Design the moving block of a ball-screw axis; six per robot, 120 a year. Origin on the screw's axis, z along it, y towards the housing's open side.

Four guide blocks sit underneath: faces at y −23, centres at x ±19.5, z ±34, M4 threads on a 26 square. The ball nut has a body 28 across and 47 long, and a flange with M5 clearance holes at 45° on a 38 circle; the flange stays outside one end. The housing is ±38 wide inside, and its mouth ±30.5 up to y 25. A fixed cover strip fills x ±17, y 22 to 25 over the whole length, and the block must reach round it. What it carries mounts at y 31 with M5 screws at x ±23.25, z ±52, and must return exactly after service. Length: 140 at most. The nut pushes with up to 2 kN; moments reach 80 N m. Some rain gets in.

The cover strip decides the shape: two ears pass it on either side and rise to y 31. They run from x 18 to 28.5, 1 mm clear of the strip and 2 mm clear of the mouth. A 4 mm floor joins them on the guide blocks. At one end a 14 mm bridge, topped at y 21 to pass under the strip, holds the nut in a 28.02 bore with four M5 threads.

Guide faces, nut bore and ears must agree, so it is milled from one block of 6061, 132 long. The channel is open at the far end for the cutter and the nut's body.

Each guide block's M4 screws land either in the channel or on the floor's edge outside the ears, so a key reaches all of them.

The ears have M5 threads 15 deep. Two pressed 5 mm dowels on a diagonal, 86 mm apart, bring the load back to its place. 80 N m puts 0.93 kN on each.

The part in build123d (millimetres):

```python
"""Carriage."""

import math
from build123d import *

BODY_SEAT = -51
RAIL_X = 19.5
RAIL_H = 28
GUIDE_Z, GUIDE_HOLES = 34, 26
CARRIAGE_HALF, EAR_Y, EAR_X, EAR_Z, BRIDGE_T = 66, 31, 23.25, 52, 14
EAR_DOWELS = [(side * EAR_X, side * 36) for side in (-1, 1)]
CARRIAGE_FOOT, CARRIAGE_SIDE, CHANNEL_HALF, BRIDGE_Y = 36.3, 28.5, 18, 21
NUT_D = 28
NUT_PCD = 38
COARSE = {2: 0.4, 3: 0.5, 4: 0.7, 5: 0.8, 6: 1, 8: 1.25, 10: 1.5, 12: 1.75}
CLEAR = {2: 2.4, 3: 3.4, 4: 4.5, 5: 5.5, 6: 6.6, 8: 9, 10: 11, 12: 13.5}
LEAD_IN = 0.5
DOWN = (Align.CENTER, Align.CENTER, Align.MAX)
Y = Vector(0, 1, 0)
Z = Vector(0, 0, 1)


def at(point, axis=Z, across=None):
    """A place whose own z points along axis, and whose own x points across."""
    return Location(Plane(origin=point, x_dir=across, z_dir=axis))


def polar(radius, angle):
    return radius * math.cos(math.radians(angle)), radius * math.sin(math.radians(angle))


def circle_of(pcd, count, z=0, start=0, axis=Z):
    """Places on a bolt circle."""
    return [at((*polar(pcd / 2, start + k * 360 / count), z), axis) for k in range(count)]


def corners(wide, high):
    return [(u * wide / 2, v * high / 2) for u, v in ((1, 1), (-1, 1), (-1, -1), (1, -1))]


def mirrored(half):
    """A whole outline from its right half."""
    return [*half, *[(-p[0], *p[1:]) for p in reversed(half) if p[0]]]


def outline(points, plane=Plane.XY):
    """A closed outline. A third number rounds that corner or, if it is negative, chamfers it."""
    area = sum(a[0] * b[1] - a[1] * b[0] for a, b in zip(points, [*points[1:], points[0]]))
    with BuildSketch() as sketch:
        Polygon(*[p[:2] for p in points[:: 1 if area > 0 else -1]], align=None)
        for u, v, size in (p for p in points if len(p) > 2 and p[2]):
            (fillet if size > 0 else chamfer)(sketch.vertices().sort_by_distance((u, v, 0))[0], abs(size))
    return plane * sketch.sketch


def drill(places, d, depth):
    if places:
        with Locations(*places):
            Cylinder(d / 2, depth, align=DOWN, mode=Mode.SUBTRACT)


def tap(places, size, depth):
    """A blind thread; its core hole runs three pitches further."""
    drill(places, size, depth)
    drill(places, round(size - COARSE[size], 1), depth + 3 * COARSE[size])


def seat(places, d, depth):
    """A bore with a lead-in."""
    drill(places, d, depth)
    with Locations(*places):
        Cone(d / 2 - LEAD_IN, d / 2 + LEAD_IN, 2 * LEAD_IN, align=DOWN, mode=Mode.SUBTRACT)


GUIDE_TOP = BODY_SEAT + RAIL_H
CARRIAGE_FLOOR = GUIDE_TOP + 4
GUIDES = corners(2 * RAIL_X, 2 * GUIDE_Z)


def guide_screws():
    spots = [(x + u, z + v) for x, z in GUIDES for u, v in corners(GUIDE_HOLES, GUIDE_HOLES)]
    return [at((x, CARRIAGE_FLOOR, z), Y) for x, z in spots]


def ear_dowels(y, way=Y):
    return [at((x, y, z), way) for x, z in EAR_DOWELS]


def carriage_channel():
    """Room for the ball nut, open at the far end."""
    return outline(mirrored([(CHANNEL_HALF, CARRIAGE_HALF + 20, 8.5), (CHANNEL_HALF, BRIDGE_T - CARRIAGE_HALF, 8.5)]), Plane.XZ.offset(-CARRIAGE_FLOOR))


half = [(CARRIAGE_FOOT, GUIDE_TOP), (CARRIAGE_FOOT, CARRIAGE_FLOOR), (CARRIAGE_SIDE, CARRIAGE_FLOOR), (CARRIAGE_SIDE, EAR_Y), (CHANNEL_HALF, EAR_Y), (CHANNEL_HALF, BRIDGE_Y)]
with BuildPart() as carriage:
    extrude(outline(mirrored(half)), CARRIAGE_HALF, both=True)
    extrude(carriage_channel(), EAR_Y - CARRIAGE_FLOOR, dir=Y, mode=Mode.SUBTRACT)
    seat([at((0, 0, -CARRIAGE_HALF), -Z)], NUT_D + 0.02, 2 * BRIDGE_T)
    drill(circle_of(NUT_PCD, 4, -CARRIAGE_HALF, 45, -Z), 5, 2 * BRIDGE_T)
    drill(guide_screws(), CLEAR[4], 4)
    tap([at((x, EAR_Y, z), Y) for x, z in corners(2 * EAR_X, 2 * EAR_Z)], 5, 15)
    drill(ear_dowels(EAR_Y), 4.98, 8)

result = carriage.part
```
